Inside a cable gland, this part turns a cap's thrust into an even inward squeeze on a rubber sleeve round the cable. Datum: the floor of the body's seat.

- Seat: Ø45.1, 13.5 deep, the last 2.5 opening to Ø46.1. The floor starts at Ø36.6. Six keyways at 60 degrees, 5.3 wide and 41.5 across, keep their full depth to 5.2 below it.
- O-ring 41 x 2 seals insert to seat.
- Cap: 45 degree cone, Ø47.2 at +24.15 to Ø36.5 at +29.5. It turns clockwise and descends 5.
- Sleeve: Ø41.1 outside at the top, 17.8 high, bore 35.5. Below that a foot 4 deep, Ø40.2 outside, bore 37.4 widening to 38.5, must be sealed against 5 bar from outside.
- The sleeve must close onto cables of 28 to 35.
- Thrust 5,600 N; 22.5 N m through the cone. The cable must not turn.
- -40 to +100 °C, wet.
- 10,000 a year.

It has to flex at one end and stand firm at the other, so I mould it in PA6 with a stiff base and 16 fingers.

- **Fingers:** 18 mm long and 1.8 mm thick at the root. The cone bears on their outer edge, 15.8 mm above the root, where they are 2.8 mm thick. Moving that edge 5 mm, at the end of the cap's travel, strains the root by about 7.5%. Dry PA6 yields at about 4%, so the inserts must be conditioned moist before fitting; closing them at -40 °C needs a test. They flare to Ø46.7 to meet the cone.
- **Slots:** 1 mm wide at the root and 1.38 at the tip, slanted 45 degrees. They allow 9.9 mm of closure, where radial ones would shut at 7.0. The fingers' thin edges trail the cap's rotation.
- **Ridge:** Ø37.8 at its top, it stretches the sleeve's foot by 1%. Outside water presses the foot onto it.
- **Base:** a Ø42 land squeezes the O-ring by 22%. The floor takes 5,600 N on about 210 mm², or 27 MPa.
- **Keys:** six, 5 mm wide, with pointed ends to find the keyways.

Everything inside opens toward the tips, so one core forms it. Moist fingers may start to bow below full thrust; that needs a test.

CAD program (FreeCAD, mm):

```python
"""Finger insert. The base, which stands on the floor of the body's seat, is z = 0."""

import FreeCAD as App
import Part
from FreeCAD import Vector
from math import radians, sin, tan

EDGE_R = 0.4
KEYS = 6
CONE_ANGLE = 45
INSERT_BORE_D = 36.5
KEY_D = 40.8
KEY_W = 5
KEY_L = 5
KEY_POINT = 1.5  # leads the key into its keyway
KEY_DRAFT = 3  # on the inside
LAND_D = 42  # stretches the inner O-ring by 2.4%
LAND_H = 2.7
CROWN_D = 44.4
CROWN_BORE_D = 40.8
CROWN_Z = 8.5  # the fingers' roots
RIDGE_D = 37.8  # backs the sealing ring's foot; water outside presses the foot onto it
RIDGE_H = 4
RIDGE_ANGLE = 8
FINGERS = 16
FINGER_L = 18
TIP_D = 46.7
TIP_LAND = 0.6
SLOT_W = 1
SLOT_L = 8
SLOT_SLANT = 45  # from the radius: each finger covers the next slot, and its edge trails as the cap tightens
BLEND_R = 0.3
DRAFT = 0.6

ORIGIN = Vector(0, 0, 0)
AXIS = Vector(0, 0, 1)


def slope(run, angle):
    return run * tan(radians(angle))


BASE_BORE_D = INSERT_BORE_D - 2 * slope(CROWN_Z, DRAFT)
TIP_BORE_D = CROWN_BORE_D + 2 * slope(FINGER_L, DRAFT)
TIP_Z = CROWN_Z + FINGER_L - slope((TIP_D - TIP_BORE_D) / 2 - TIP_LAND, CONE_ANGLE)


def rounded_face(corners):
    """Face with its corners given as (point, radius); radius 0 keeps a corner sharp."""
    arcs, ends = [], []
    for i, (point, radius) in enumerate(corners):
        if not radius:
            arcs.append(None)
            ends.append((point, point))
            continue
        before = (corners[i - 1][0] - point).normalize()
        after = (corners[(i + 1) % len(corners)][0] - point).normalize()
        half = before.getAngle(after) / 2
        start = point + before * (radius / tan(half))
        end = point + after * (radius / tan(half))
        middle = point + (before + after).normalize() * (radius / sin(half) - radius)
        arcs.append(Part.Arc(start, middle, end).toShape())
        ends.append((start, end))
    edges = []
    for i, arc in enumerate(arcs):
        if arc:
            edges.append(arc)
        edges.append(Part.LineSegment(ends[i][1], ends[(i + 1) % len(ends)][0]).toShape())
    return Part.Face(Part.Wire(edges))


def half_section(*corners):
    """Face to revolve, with its corners given as (diameter, height, radius)."""
    return rounded_face([(Vector(d / 2, 0, z), r) for d, z, r in corners])


floor_d, floor_z, top = RIDGE_D + 2 * slope(RIDGE_H, RIDGE_ANGLE), CROWN_Z - RIDGE_H, CROWN_Z + FINGER_L

slot_top_w = SLOT_W + 2 * slope(FINGER_L, DRAFT)
gap = rounded_face([
    (Vector(-SLOT_L / 2, -SLOT_W / 2, 0), EDGE_R),
    (Vector(-SLOT_L / 2, SLOT_W / 2, 0), EDGE_R),
    (Vector(-SLOT_L / 2, slot_top_w / 2, FINGER_L), 0),
    (Vector(-SLOT_L / 2, -slot_top_w / 2, FINGER_L), 0)])
slot = gap.extrude(Vector(SLOT_L, 0, 0))

shoulder_y = KEY_W / 2 - slope(KEY_L - KEY_POINT, DRAFT)
point_y = KEY_W / 2 - slope(KEY_L, DRAFT) - KEY_POINT
flanks = Part.Face(Part.makePolygon([
    Vector(0, -KEY_W / 2, 0),
    Vector(0, -shoulder_y, -KEY_L + KEY_POINT),
    Vector(0, -point_y, -KEY_L),
    Vector(0, point_y, -KEY_L),
    Vector(0, shoulder_y, -KEY_L + KEY_POINT),
    Vector(0, KEY_W / 2, 0),
    Vector(0, -KEY_W / 2, 0)]))
key_ring = half_section(
    (BASE_BORE_D - 2 * slope(KEY_L, KEY_DRAFT), -KEY_L, 0),
    (KEY_D - 2 * slope(KEY_L, DRAFT), -KEY_L, 0),
    (KEY_D, 0, 0),
    (BASE_BORE_D, 0, 0)).revolve(ORIGIN, AXIS, 360)
# On the -x side, clear of the ring's seam
key = flanks.extrude(Vector(-KEY_D, 0, 0)).common(key_ring)

section = half_section(
    (BASE_BORE_D, 0, 0),
    (LAND_D - 2 * slope(LAND_H, DRAFT), 0, BLEND_R),
    (LAND_D, LAND_H, BLEND_R),
    (CROWN_D - 2 * slope(CROWN_Z - LAND_H, DRAFT), LAND_H, 0),
    (CROWN_D, CROWN_Z, 0),
    (TIP_D, TIP_Z, 0),
    (TIP_BORE_D + 2 * TIP_LAND, top, 0),
    (TIP_BORE_D, top, BLEND_R),
    (CROWN_BORE_D - 2 * slope(RIDGE_H, DRAFT), floor_z, BLEND_R),
    (floor_d, floor_z, BLEND_R),
    (RIDGE_D, CROWN_Z, BLEND_R),
    (INSERT_BORE_D, CROWN_Z, BLEND_R))
finger_insert = section.revolve(ORIGIN, AXIS, 360)

# Keys
keys = [key.rotated(ORIGIN, AXIS, i * 360 / KEYS) for i in range(KEYS)]
finger_insert = finger_insert.multiFuse(keys).removeSplitter()

# Slots between the fingers
slot = slot.rotated(ORIGIN, AXIS, -SLOT_SLANT).translated(Vector(CROWN_D / 2, 0, CROWN_Z))
slots = [slot.rotated(ORIGIN, AXIS, i * 360 / FINGERS) for i in range(FINGERS)]
finger_insert = finger_insert.cut(slots).removeSplitter()

result = finger_insert
Part.show(result)
```
